Behind the roller brush of a floor cleaning robot stands a dirt tray whose front wall is a ramp. Grit must travel from the floor up that ramp, and suction air mustn't leak in under it. Design the piece that bridges the gap.

Measured from the floor, the ramp leans back at 60°; its flat face starts at 15 mm height and ends at 42 mm. It is 400 mm wide, between side plates 406 mm apart. The roller, 100 mm across with its axis 50 mm up, passes 3.5 mm from the ramp's face. The tray slides out sideways with this piece on it. At work, roller and tray float together and rest on the floor by the roller's bristles alone. While scrubbing, a thin film of water has to pass to the squeegee behind. The floor is uneven, with joints and small sills, and the robot moves at 1 m/s. Production is 300 robots a year, one piece each.

The piece has to carry the ramp on down and give way at joints, so it is a flat strip of 2 mm natural rubber, die-cut from sheet and bonded to the ramp's face. At 2 mm it leaves 1.5 mm to the roller.

It runs from 42 mm height down to 3 mm off the floor, which is 39 / sin 60° = 45 mm along the slope. Some 31 mm of that is bonded, so grit meets no step on the ramp. About 14 mm hangs free and bends over joints.

The 3 mm gap lets the water film through to the squeegee. A strip that touched the floor would dam the water and wear.

A gap of 1 mm would throttle the air better, but the strip wouldn't keep it. It points forward, so a sill folds it back under the tray. Upright, the longer strip would reach 16.2 mm down from the edge of its bond, which lies only 15 mm up, so the floor would keep it from springing forward again while the robot drives on. It would then drag, and grit would slip under it. The tray also sinks as the roller's bristles flatten or wear, and 1 mm of that would put the longer strip on the floor.

With the edge at 3 mm, 12 / sin 60° = 13.9 mm hangs free and swings back with 1.1 mm to spare. That covers 1 mm of flattening and wear of the bristles together; after that the edge is trimmed to 3 mm again. The gap for the air is three times as high as one of 1 mm. Air does leak in through it, so the need to keep it out isn't met, and the suction has still to be tried with it. Grit up to 3 mm also fits under the edge, where 1 mm would be the limit with the longer strip, and only the roller's throw can still bring it up the ramp. Until a trial with sand shows that it does, that need isn't met. If sand stays behind, the ramp's hard edge must come lower, so that a shorter strip can hang nearer the floor and still swing back.

It is 405 mm wide, which leaves 0.5 mm to each side plate, so it slides out with the tray. The corners are rounded to 1 mm.

The part in FreeCAD (millimetres):

```python
"""Hood flap."""

import math
import FreeCAD as App
import Part
from FreeCAD import Vector

LEFT = Vector(1, 0, 0)


def sin(angle):
    return math.sin(math.radians(angle))


def cos(angle):
    return math.cos(math.radians(angle))


ROLLER = (-74, 50)
ROLLER_D = 100
RUNNER_Z = 12
TRAY_X = 202
TRAY_TOP = 42
RAMP = 60
RAMP_GAP = 1.5
FLAP_GAP = 3  # off the floor; a longer strip couldn't spring forward again once a sill has folded it back
FLAP_T = 2

TRAY_TOE = ROLLER[0] + (ROLLER_D / 2 + RAMP_GAP + FLAP_T + (RUNNER_Z - ROLLER[1]) * cos(RAMP)) / sin(RAMP)
RAMP_FACE = App.Placement(Vector(0, TRAY_TOE, RUNNER_Z), App.Rotation(LEFT, RAMP))  # it looks at the roller, with y up the ramp


def up_ramp(z):
    return (z - RUNNER_Z) / sin(RAMP)


def make_hood_flap():
    """It carries the tray's ramp on down, and lets the water film pass."""
    x = TRAY_X + 0.5
    low, high = up_ramp(FLAP_GAP), up_ramp(TRAY_TOP)
    flap = Part.makeBox(2 * x, high - low, FLAP_T, Vector(-x, low, 0))
    corners = [e for e in flap.Edges if abs(e.Length - FLAP_T) < 1e-6]
    flap = flap.makeFillet(1, corners)
    return flap.transformed(RAMP_FACE.toMatrix())


result = make_hood_flap()
Part.show(result)
```
